A window cleaning robot blows its fan air out through an opening in each side of its hand grip. This part fills one opening and is in plain view.

Datum: middle of the opening, x along it, z up, y inward; mm.
- The opening's lower edge is an arc from z −5.3 at x ±48.5 to −4.65 in the middle. Its ends lean out to x ±51.3 at z 1.6; the top arches to z 6.6, with 2.5 corner radii.
- The wall round it is 2.2 thick and conical: vertical axis at y −348.4, radius 348.05 at z 0, growing 0.554 per mm of height.
- About 2 L/s of damp air leaves here.
- A 12 mm test finger must not enter.
- It must not fall outward when a hand grips the wall.
- 120,000 a year.

The visible face has to follow a conical wall, so I mould the part in ABS and draw it straight along its air openings. With its 0.6° of draft, the outline has from 0.07 mm play in the wall at the top to 0.2 mm at the lower corners, and the face stands 0.2 mm proud.

Five fanned ribs, 1.3 mm thick at 9.5 mm pitch, leave four openings about 8 mm wide and 9 mm high. A 12 mm finger is stopped, and 2 L/s through some 280 mm² leaves at about 7 m/s. The two end bays are closed by 1.6 mm panels, set 0.6 mm back from the part's face and cored from behind to keep the wall even.

An ear at each end, 1.6 mm thick, lies behind the wall. The insert therefore goes in from inside and cannot be pulled out; the ears also give the glue a hidden face.

The part in FreeCAD (millimetres):

```python
"""Vent insert. It is drawn in the robot's coordinates, where the middle of the opening is VENT_AT, and then moved so that this point is the origin."""

import math
import FreeCAD as App
import Part
from FreeCAD import Vector

WALL = 2.2
SCOOP_Y, SCOOP_Z, SCOOP_R, SCOOP_LEAN = 40.4, 64.5, 345, 29  # foot of the grip's wall
DECK_Z, DECK_R, DECK_FLAT, DECK_FALL = 65.6, 1900, 30, 3  # the scoop's arched floor
VENT_FOOT, VENT_HALF, VENT_END_Z, VENT_TOP_Z, VENT_SILL = 48.5, 51.3, 71.6, 76.6, 0.3
VENT_T, VENT_RIM, VENT_PLAY, VENT_DRAFT, VENT_EAR = 1.6, 1.1, 0.05, 0.6, (3, 4.2, 67.8)  # ear: length, height, level
VENT_RIBS, RIB_T, RIB_PITCH, RIB_FAN, VENT_PANEL = 5, 1.3, 9.5, 8, 0.4
VENT_AT = Vector(0, -37, 70)


def tan(angle):
    return math.tan(math.radians(angle))


def scoop(inset, low=50, high=90):
    """The cone that hollows the grip on the near side."""
    r0, r1 = (SCOOP_R + inset / math.cos(math.radians(SCOOP_LEAN)) + (z - SCOOP_Z) * tan(SCOOP_LEAN) for z in (low, high))
    return Part.makeCone(r0, r1, high - low, Vector(0, -SCOOP_Y - SCOOP_R, low))


def vent_outline(inset):
    """The arched opening of a vent, seen from the side: x and height."""
    sill = DECK_Z - (SCOOP_Y - DECK_FLAT) * tan(DECK_FALL) + VENT_SILL
    corner = sill - VENT_FOOT ** 2 / (2 * DECK_R)
    foot, end = Vector(VENT_FOOT, corner, 0), Vector(VENT_HALF, VENT_END_Z, 0)

    # the upper corners are rounded where the sides meet the top arc
    fillet = 2.5
    rise = VENT_TOP_Z - VENT_END_Z
    top_r = (VENT_HALF ** 2 + rise ** 2) / (2 * rise)
    top_centre = Vector(0, VENT_TOP_Z - top_r, 0)
    along = (end - foot).normalize()
    inward = Vector(-along.y, along.x, 0)
    reach = end + inward * fillet - top_centre
    b = reach.dot(along)
    shift = math.sqrt(b ** 2 - reach.dot(reach) + (top_r - fillet) ** 2) - b
    centre = top_centre + reach + along * shift
    outward = (centre - top_centre).normalize()
    p1 = centre - inward * fillet
    p2 = centre + (outward - inward).normalize() * fillet
    p3 = centre + outward * fillet

    def left(p):
        return Vector(-p.x, p.y, 0)

    curves = [
        Part.Arc(left(foot), Vector(0, sill, 0), foot),
        Part.LineSegment(foot, p1),
        Part.Arc(p1, p2, p3),
        Part.Arc(p3, Vector(0, VENT_TOP_Z, 0), left(p3)),
        Part.Arc(left(p3), left(p2), left(p1)),
        Part.LineSegment(left(p1), left(foot)),
    ]
    arch = Part.Face(Part.Wire([c.toShape() for c in curves]))
    return arch.makeOffset2D(-inset) if inset else arch


def vent_prism(outline, taper):
    """An outline drawn through the near grip's wall. It narrows outward; with a negative taper, inward."""
    start, end = (47, 29) if taper < 0 else (29, 47)
    wide = outline.OuterWire
    narrow = wide.makeOffset2D(-18 * tan(abs(taper)), join=2)
    prism = Part.makeLoft([wide.translated(Vector(0, 0, start)), narrow.translated(Vector(0, 0, end))], True, True)
    return prism.rotated(Vector(0, 0, 0), Vector(1, 0, 0), 90)


def vent_bays():
    """The fanned ribs part the room within the rim into four openings, between two blind ends."""
    bays = vent_outline(VENT_PLAY + VENT_RIM)
    for k in range(-(VENT_RIBS // 2), VENT_RIBS // 2 + 1):
        rib = Part.makePlane(RIB_T, 20, Vector(-RIB_T / 2, -10, 0))
        rib.Placement = App.Placement(Vector(k * RIB_PITCH, VENT_AT.z + 1, 0), App.Rotation(Vector(0, 0, 1), -k * RIB_FAN))
        bays = bays.cut(rib)
    first, *openings, last = sorted(bays.Faces, key=lambda f: f.CenterOfMass.x)
    return openings, (first, last)


openings, ends = vent_bays()
length, height, level = VENT_EAR

# an ear at each end lies behind the shell's wall
x = -(VENT_HALF - length / 2)
core = Part.makePlane(3 * length - 2, height - 2, Vector(x - 1.5 * length + 1, level - height / 2 + 1, 0))
outline = core.makeOffset2D(1)  # rounds the corners
ear = vent_prism(outline, VENT_DRAFT).cut(scoop(WALL))

vent = vent_prism(vent_outline(VENT_PLAY), VENT_DRAFT)
vent = vent.cut(scoop(-0.2))
vent = vent.fuse(ear)
vent = vent.fuse(ear.mirror(Vector(0, 0, 0), Vector(1, 0, 0)))
vent = vent.removeSplitter()
vent = vent.common(scoop(WALL + VENT_T))
for bay in ends:
    vent = vent.cut(vent_prism(bay, -VENT_DRAFT).common(scoop(VENT_PANEL)))
    vent = vent.cut(vent_prism(bay, VENT_DRAFT).cut(scoop(VENT_PANEL + VENT_T)))  # cored from behind
for bay in openings:
    vent = vent.cut(vent_prism(bay, -VENT_DRAFT))

result = vent.removeSplitter().translated(VENT_AT * -1)
Part.show(result)
```
